Needed: the last gear wheel in a robot's elbow drive, 1,000 a year. It is fixed to a hollow steel hub and passes all the joint's torque.

- Torque: 253 N m rated, 682 N m peak, both ways, at up to 31 rpm, in oil.
- Pinion: 14 teeth, module 2, pressure angle 25°, profile shift +0.3, face 26 mm wide. Centre distance 92 mm.
- Play in the mesh: 0.04 mm.
- Hub: ground seat 75.09 mm across and 25 mm long, ending at a shoulder. The hub's bore is 38 mm there.
- Room: 164 mm across. Another wheel turns 26 mm from the shoulder.
- The wheel must never slip or work loose on its hub.

The centre distance fixes 78 teeth: 2 × (14 + 78) / 2 = 92 mm. The pinion's shift of +0.3 asks for −0.3 here, which gives a tip diameter of 158.8 mm and 2.6 mm of clearance all round.

At the peak the teeth carry 682 / 0.078 = 8.7 kN. I make the face 24 mm wide, which fills the room but for 2 mm and stays within the pinion's 26. The flanks need a hard skin over a tough core, so the wheel is 16MnCr5: forged, turned, hobbed, case hardened, then ground.

A key would weaken the hollow hub and add play. I grind the bore to 75 mm and shrink the wheel on with 0.09 mm of interference. At roughly 73 MPa of grip and a friction of 0.15 it slips near 2,200 N m. Warmed by 120 K the bore opens 0.108 mm, and the hub is chilled in liquid nitrogen, so the wheel slides on freely.

The model, in build123d:

```python
"""Elbow output wheel."""

import math
from collections import namedtuple
from itertools import accumulate
from types import SimpleNamespace as Sizes
from build123d import *

Mesh = namedtuple("Mesh", "module pinion wheel")  # a pair of gears
Teeth = namedtuple("Teeth", "module count shift start end")
Round = namedtuple("Round", "outside inside teeth", defaults=((), None))  # steps of (diameter, length) from z = 0 up
Ring = namedtuple("Ring", "bore outside width")  # a bearing, seal or shim


def polar(radius, angle, about=(0, 0)):
    return about[0] + radius * math.cos(math.radians(angle)), about[1] + radius * math.sin(math.radians(angle))


def normals(circles):
    """The way that each straight of an outline looks, in degrees."""
    return [math.degrees(math.atan2(b[1] - a[1], b[0] - a[0]) - math.acos((a[2] - b[2]) / math.dist(a[:2], b[:2]))) for a, b in zip(circles, circles[1:] + circles[:1])]


def tip(module, count, shift):
    return module * (count + 2 + 2 * shift)


def tight(d, strain):
    return round(d * (1 + strain), 3)


def wheel(mesh, width, bore, boss=(), recess=()):
    outside = [(tip(mesh.module, mesh.wheel, -SHIFT), width), *boss]
    seat = sum(length for _, length in outside) - sum(length for _, length in recess)
    return Round(outside, [*recess, (bore, seat)], Teeth(mesh.module, mesh.wheel, -SHIFT, 0, width))


def geared_shaft(module, count, width, below=(), above=(), inside=()):
    start = sum(length for _, length in below)
    return Round([*below, (tip(module, count, SHIFT), width), *above], inside, Teeth(module, count, SHIFT, start, start + width))


FOREARM = 600
LEAD_IN = 0.5
BACK_CHAMFER = Sizes(length=1, angle=30)  # leads an O-ring into the far end of a bore
SHIFT = 0.3
PRESSURE_ANGLE = 25
BACKLASH = 0.04  # of a mesh; axis 1 loses 2 arcmin when it reverses, so a point repeats within 0.05 mm only when it is neared the same way
SNUG, SHRUNK = 0.025, 0.09  # interference of small shafts and of output wheels
WHEEL_FIT, SHANK_FIT = 0.002, 0.0015  # of the other wheels and of the motors' pinions, as a share of the seat
ALLOY_FIT = 0.05  # a taper bearing's seat in aluminium is so much under size: it grips up to 85 C
GASKET_T, FOAM_T, OIL_GASKET_T, NITRILE_T = 2, 3, 0.4, 0.5  # gaskets as fitted and as cut; they are drawn as cut
PITCH = {3: 0.5, 4: 0.7, 5: 0.8, 6: 1, 8: 1.25, 10: 1.5, 12: 1.75, 16: 2, 55: 1.5}
BEARINGS = {"32922": Ring(110, 150, 25), "32919": Ring(95, 130, 23), "32912": Ring(60, 85, 17), "30203": Ring(17, 40, 13.25),
            "30202": Ring(15, 35, 11.75), "3806": Ring(30, 42, 10), "3200": Ring(10, 30, 14),
            "6905": Ring(25, 42, 9), "6904": Ring(20, 37, 9), "6901": Ring(12, 24, 6), "6806": Ring(30, 42, 7),
            "608": Ring(8, 22, 7), "688": Ring(8, 16, 5)}
NEEDLE_BEARING_OD = 14  # outside diameter, once pressed in
NEEDLE_BEARING_L = 10  # width
SEALS = {110: Ring(110, 130, 10), 105: Ring(105, 120, 7), 72: Ring(72, 85, 8), 70: Ring(70, 90, 10), 60: Ring(60, 75, 8), 20: Ring(20, 35, 7)}
SPACERS = {"Gasket stop 4": Ring(4.3, 7, GASKET_T), "Gasket stop 6": Ring(6.4, 10, GASKET_T), "Cover sleeve": Ring(6.2, 8, 5),
           "Tilt shaft spacer": Ring(20.1, 25, 0.5), "Turn shaft spacer": Ring(8.1, 10, 2), "Bevel wheel shim": Ring(8.1, 14, 0.5), "Bevel pinion shim": Ring(8.1, 10, 0.5),
           "Turn bearing spacer": Ring(14, 15.9, 25),  # between the outer rings of the turn shaft's two front bearings
           "Main pinion sleeve": Ring(21.1, 25, 38.5), "Elbow pinion sleeve": Ring(16.1, 20, 26.5)}  # these two back a bearing's cone from the pinion's teeth
BIG_MOTOR = Sizes(side=110, length=280, flange=10, cap=70, circle=116, screw=8, pilot=85, o_ring=79.5, shaft=24, reach=22, socket=12, grams=10500)
ELBOW_MOTOR = Sizes(side=86, length=195, flange=8, cap=50, circle=96, screw=6, pilot=80, o_ring=74.5, shaft=19, reach=19, socket=10, grams=4800)
ROLL_MOTOR = Sizes(side=60, length=145, flange=6, cap=40, circle=68, screw=5, pilot=46, o_ring=41, shaft=14, reach=14, socket=8, grams=1800)
SHANK_L = 16
MAIN = Sizes(name="Main", meshes=(Mesh(2.5, 14, 76), Mesh(1.5, 16, 68), Mesh(1.25, 16, 76)), bearing="32922", small="30203", journal=13, under=0,
             lip=16, seal=19, lid=59, wheels=(61, 99, 121), floor=132, motor_face=158, motor=BIG_MOTOR, bore=45, circle=84, pins=92, screw=10, grip=22, thread=21)
ELBOW = Sizes(name="Elbow", meshes=(Mesh(2, 14, 78), Mesh(1.25, 15, 63), Mesh(1, 16, 74)), bearing="32919", small="30202", journal=11, under=ALLOY_FIT / 2,
              lip=15, seal=17, lid=51, wheels=(53, 79, 96), floor=105, motor_face=127, motor=ELBOW_MOTOR, bore=38, circle=53, pins=76, screw=8, grip=14, thread=18)
MAIN.cups, ELBOW.cups = (35, 149), (47, 83)
ELBOW.boss, ELBOW.nut, ELBOW.wall = 79, 100, 113
CARRIER_D, CARRIER_FIT = 134, 0.1  # the seal carrier's seat in the elbow lid, and its interference
ROUNDS = {
    "Main hub": Round([(110, 60), (120, 4), (90 + SHRUNK, 34), (70, 34), (60, 26)], [(MAIN.bore, MAIN.motor_face)]),
    "Main output wheel": wheel(MAIN.meshes[0], 36, 90, recess=[(122, 3)]),
    "Main output pinion": geared_shaft(*MAIN.meshes[0][:2], 38, [(17, 13.5), (24, 1.5)], [(tight(27, WHEEL_FIT), 21), (24, 12), (17, 13)]),
    "Main middle wheel": wheel(MAIN.meshes[1], 20, 27),
    "Main middle pinion": geared_shaft(*MAIN.meshes[1][:2], 23, [(17, 14), (21, 38)], [(tight(20, WHEEL_FIT), 10.5), (17, 13.5)]),
    "Main first wheel": wheel(MAIN.meshes[2], 9, 20, boss=[(26, 2)]),
    "Main motor pinion": geared_shaft(*MAIN.meshes[2][:2], 12, above=[(16, 4), (tight(BIG_MOTOR.socket, SHANK_FIT), SHANK_L)]),
    "Elbow hub": Round([(95, 18), (105, 6), (95, 29), (75 + SHRUNK, 25), (60, 20), (55, 13)], [(ELBOW.bore, 81), (44, 30)]),
    "Elbow output wheel": wheel(ELBOW.meshes[0], 24, 75),
    "Elbow output pinion": geared_shaft(*ELBOW.meshes[0][:2], 26, [(15, 11.5), (20.5, 1.5)], [(tight(21, WHEEL_FIT), 16), (20, 10), (15, 11)]),
    "Elbow middle wheel": wheel(ELBOW.meshes[1], 15, 21),
    "Elbow middle pinion": geared_shaft(*ELBOW.meshes[1][:2], 18, [(15, 12), (16, 26)], [(tight(16, WHEEL_FIT), 8.5), (15, 11.5)]),
    "Elbow first wheel": wheel(ELBOW.meshes[2], 7, 16, boss=[(22, 2)]),
    "Elbow motor pinion": geared_shaft(*ELBOW.meshes[2][:2], 10, above=[(13, 3), (tight(ELBOW_MOTOR.socket, SHANK_FIT), SHANK_L)]),
    "Elbow nut": Round([(72, 11)], [(55, 11)]),  # M55 x 1.5, locked and sealed with compound; a seal runs on its outside
    "Seal carrier": Round([(CARRIER_D + CARRIER_FIT, 13)], [(98, 2), SEALS[105][1:], (128, 4)]),  # relieved behind the seal, round the bearing's cage
}
COVER_W, COVER_Z, COVER_DEPTH, COVER_WALL, COVER_FLANGE, GASKET_T = 300, (10, 188), 98, 5, 8, 2
RING_D = 284
RING_T = 5
ROUNDS["Seal ring"] = Round([(184, 9), (RING_D, RING_T), (139.95, 3)], [(113, 3), (SEALS[110].outside, 14)])
ROLL = (Mesh(1, 13, 123), Mesh(1, 12, 72))
ROUNDS.update({
    "Roll wheel": wheel(ROLL[0], 14, 54),
    "Roll pinion": geared_shaft(*ROLL[0][:2], 19, [(8, 6), (tight(10, WHEEL_FIT), 11)], [(10.5, 2), (8, 6)]),
    "Roll first wheel": wheel(ROLL[1], 8, 10),
    "Roll motor pinion": geared_shaft(*ROLL[1][:2], 10, above=[(9.8, 4), (tight(ROLL_MOTOR.socket, SHANK_FIT), SHANK_L)]),
})
BELT_X = (-104, -118)
WRIST_PINION, WRIST_IDLER, WRIST_WHEEL = 15, 36, 72  # module 1
IDLER_X = -(WRIST_WHEEL + WRIST_IDLER) / 2
BEVEL_X = IDLER_X - (WRIST_IDLER + WRIST_PINION) / 2
CROSS_FACE = 28
CROSS_Y = 23
PINION_X = FOREARM + BEVEL_X  # the apex of the first bevel pairs, on the upper arm
SHAFT_SPANS = (BELT_X[0] - 6, PINION_X - 34.5), (BELT_X[1] - 14, PINION_X - 19)
PAIR_SEAT = 2 * BEARINGS["688"].width + SPACERS["Turn bearing spacer"].width  # in the tilt shaft, for the pair of bearings that carries the overhung turn pinion
ROUNDS.update({
    "Wrist pinion": geared_shaft(1, WRIST_PINION, 10, [(8 + SNUG, 15.2), (10, 13.8), (12.5, 2)]),
    "Wrist idler": wheel(Mesh(1, WRIST_PINION, WRIST_IDLER), NEEDLE_BEARING_L, NEEDLE_BEARING_OD - SNUG),
    "Tilt wheel": geared_shaft(1, WRIST_WHEEL, 9, [(30, 18), (33, 3)]),
    "Cross wheel": geared_shaft(1, WRIST_WHEEL, 9, [(9.98, CROSS_FACE - CROSS_Y), (30, 15), (33, 3)]),
    "Tilt sleeve": Round([(35, 6)], [(30 - SNUG, 6)]),
    "Cross sleeve": Round([(33, 1), (35, 4)], [(30 - SNUG, 5)]),
    "Tool flange": Round([(10, 7.5), (12, 4.5), (tight(14, WHEEL_FIT), 44), (25, 23), (30, 4), (50, 11)], [(0, 88), (25, 6)]),  # ISO 9409-1-40-4-M6
    "Tilt shaft": Round([(20, SHAFT_SPANS[0][1] - SHAFT_SPANS[0][0])], [(16, 5), (14, 5), (12, SHAFT_SPANS[0][1] - SHAFT_SPANS[0][0] - 15 - PAIR_SEAT), (14, 5), (16, PAIR_SEAT)]),
    "Turn shaft": Round([(8, SHAFT_SPANS[1][1] - SHAFT_SPANS[1][0])]),
})
ADAPTER_H, SPIGOT = 30, (24.97, 4)  # ISO 9409-1-40-4-M6 on both faces
ROUNDS["Tool adapter"] = Round([SPIGOT, (56, ADAPTER_H), SPIGOT])


def point(axis, spot, level):
    u, v = spot[:2]
    return Vector({"X": (level, u, v), "Y": (u, level, v), "Z": (u, v, level)}[axis])


def on(axis, spot, level, way=1, turn=0):
    """A place whose z runs along the axis (way: 1 or -1) and whose x points toward turn."""
    return Plane(point(axis, spot, level), point(axis, polar(1, turn), 0), point(axis, (0, 0), way)).location


def tangents(circles, grow=0):
    """For each circle of an outline: where its arc begins, its middle, and where it ends."""
    circles = [(u, v, r + grow) for u, v, r in circles]
    ways, arcs = normals(circles), []
    for c, start, end in zip(circles, ways[-1:] + ways, ways):
        sweep = (end - start) % 360 if c[2] > 0 else -((start - end) % 360)
        arcs.append([polar(c[2], start + sweep * part, c) for part in (0, 0.5, 1)])
    return arcs


def outline(circles, axis="Z", level=0, grow=0):
    if len(circles) == 1:
        return Face(Wire.make_circle(circles[0][2] + grow, Plane(on(axis, circles[0], level))))
    arcs = [[point(axis, p, level) for p in arc] for arc in tangents(circles, grow)]
    return Face(Wire([edge for a, b in zip(arcs, arcs[1:] + arcs[:1]) for edge in (Edge.make_three_point_arc(*a), Edge.make_line(a[2], b[0]))]))


def corners(points):
    """Each corner of a polygon as [point], or as [start, middle, end] where it has a radius as its third number."""
    out = []
    for before, p, after in zip(points[-1:] + points, points, points[1:] + points[:1]):
        here = Vector(p[:2])
        if len(p) == 2:
            out.append([here])
            continue
        a, b = (Vector(before[:2]) - here).normalized(), (Vector(after[:2]) - here).normalized()
        half = math.acos(a.dot(b)) / 2
        out.append([here + a * p[2] / math.tan(half), here + (a + b).normalized() * (p[2] / math.sin(half) - p[2]), here + b * p[2] / math.tan(half)])
    return out


def figure(points, plane=Plane.XY):
    bends, edges = corners(list(points)), []
    for a, b in zip(bends, bends[1:] + bends[:1]):
        edges += [Edge.make_three_point_arc(*a)] if len(a) == 3 else []
        edges += [Edge.make_line(a[-1], b[0])] if (a[-1] - b[0]).length > 1e-6 else []
    return plane * Face(Wire(edges))


def half_section(points, place=Location()):
    """A face through (radius, level), to be revolved about the z of its place."""
    return place * figure(points, Plane.XZ)


def spun(points, place=Location()):
    return Solid.revolve(half_section(points), 360, Axis.Z).moved(place)


def stepped(steps, inside=False, start=0, lead=LEAD_IN):
    """The (radius, level) line of turned steps, with a lead-in on each proud corner."""
    line, way = [], -1 if inside else 1
    radii, levels = [d / 2 for d, _ in steps], list(accumulate((length for _, length in steps), initial=start))
    for k, r in enumerate(radii):
        low, high = (min(lead, 0.4 * way * (r - radii[n])) if 0 <= n < len(radii) else lead for n in (k - 1, k + 1))
        line += [(r - way * low, levels[k]), (r, levels[k] + low)] if low > 0 and r else [(r, levels[k])]
        line += [(r, levels[k + 1] - high), (r - way * high, levels[k + 1])] if high > 0 and r else [(r, levels[k + 1])]
    return line


def tooth_angle(module, count, shift, radius, pressure=PRESSURE_ANGLE, play=BACKLASH):
    """Half the angle that an involute tooth fills at that radius."""
    pitch, alpha = module * count / 2, math.radians(pressure)
    there = math.acos(min(pitch * math.cos(alpha) / radius, 1))
    return math.degrees((math.pi / 2 + 2 * shift * math.tan(alpha) - play / 2 / module) / count + math.tan(alpha) - alpha - math.tan(there) + there)


def tooth_gaps(teeth):
    """The ring that a hob takes from the blank."""
    module, count, shift = teeth[:3]
    root, top = module * (count / 2 - 1.25 + shift), tip(module, count, shift) / 2 + 0.05 * module
    base = module * count / 2 * math.cos(math.radians(PRESSURE_ANGLE))
    radii = [root, base, (base + top) / 2, top] if base > root + 0.05 else [root, (root + top) / 2, top]
    flanks = [[polar(r, 360 * k / count + way * tooth_angle(module, count, shift, r)) for r in radii] for k in range(count) for way in (-1, 1)]
    edges = []
    for k, (flank, after) in enumerate(zip(flanks, flanks[1:] + flanks[:1])):
        rising = [Edge.make_line(*flank[:2])] * (len(radii) > 3) + [Edge.make_three_point_arc(*flank[-3:])]
        edges += rising[::-1] + [Edge.make_line(flank[0], after[0])] if k % 2 else rising + [Edge.make_line(flank[-1], after[-1])]
    return Pos(0, 0, teeth.start) * Face(Wire.make_circle(top + module), [Wire(edges)])


def drilled_depth(cut):
    """Diameter and depth of the hole under a tap or reamer."""
    depth = abs(cut.top - cut.floor)
    return (round(cut.d - 0.2, 1), depth + 1) if cut.how == "ream" else (cut.d - PITCH[cut.d], depth + 2.5 * PITCH[cut.d])


def removed(cut):
    """What a machining feature takes away."""
    way, depth, r = math.copysign(1, cut.top - cut.floor), abs(cut.top - cut.floor), cut.d / 2
    if cut.how in ("face", "pocket", "track"):
        return [Solid.extrude(outline(area, cut.axis, cut.floor), point(cut.axis, (0, 0), way * (depth + 0.5)))
                for area in (cut.spots if cut.how == "face" else [cut.spots])]
    if cut.how == "notch":
        return removed(cut._replace(how="pocket", spots=[(*spot, r) for spot in cut.spots]))
    if cut.how in ("tap", "ream"):
        core, bottom = drilled_depth(cut)
        shape = [(0, 0.2), (r, 0.2), (r, -depth), (core / 2, -depth), (core / 2, -bottom), (0, -bottom - 0.18 * core)]
    elif cut.how in ("seat", "ground"):  # a bearing seat that is too wide for the boring head is jig ground
        shape = [(0, 0.2), (r + LEAD_IN + 0.2, 0.2), (r, -LEAD_IN), (r, -depth), (0, -depth)]
    elif cut.how == "back chamfer":
        flare = math.tan(math.radians(BACK_CHAMFER.angle))
        shape = [(0, 0.2), (r - 0.2 * flare, 0.2), (r + (depth + 0.2) * flare, -depth - 0.2), (0, -depth - 0.2)]
    elif cut.how == "blind":
        shape = [(0, 0.5), (r, 0.5), *((u, -depth - 0.5 - 0.3 * cut.d) for u in (r, 0))]
    elif cut.how == "round":
        shape = [(r - depth, 1), (r + 1, 1), (r + 1, -depth), (r, -depth), (r, 0, depth), (r - depth, 0)]
    elif cut.how == "spigot":
        shape = [(r, 0), (r + 20, 0), (r + 20, -depth), (r, -depth)]
    else:
        shape = [(0, 0.2), (r, 0.2), (r, -depth), (0, -depth)]
    return [spun(shape, on(cut.axis, spot, cut.top, way)) for spot in cut.spots]


def machine(cuts):
    """Cuts the listed features from the part that is being built."""
    for cut in cuts:
        add(removed(cut), mode=Mode.SUBTRACT)


name = "Elbow output wheel"
cuts = ()

size = ROUNDS[name]
outside = stepped(size.outside)
inside = stepped(size.inside or [(0, outside[-1][1])], inside=True)
with BuildPart() as piece:
    revolve(half_section(outside + inside[::-1]))
    if size.teeth:
        extrude(tooth_gaps(size.teeth), amount=size.teeth.end - size.teeth.start, dir=(0, 0, 1), mode=Mode.SUBTRACT)
    machine(cuts)

result = piece.part
```
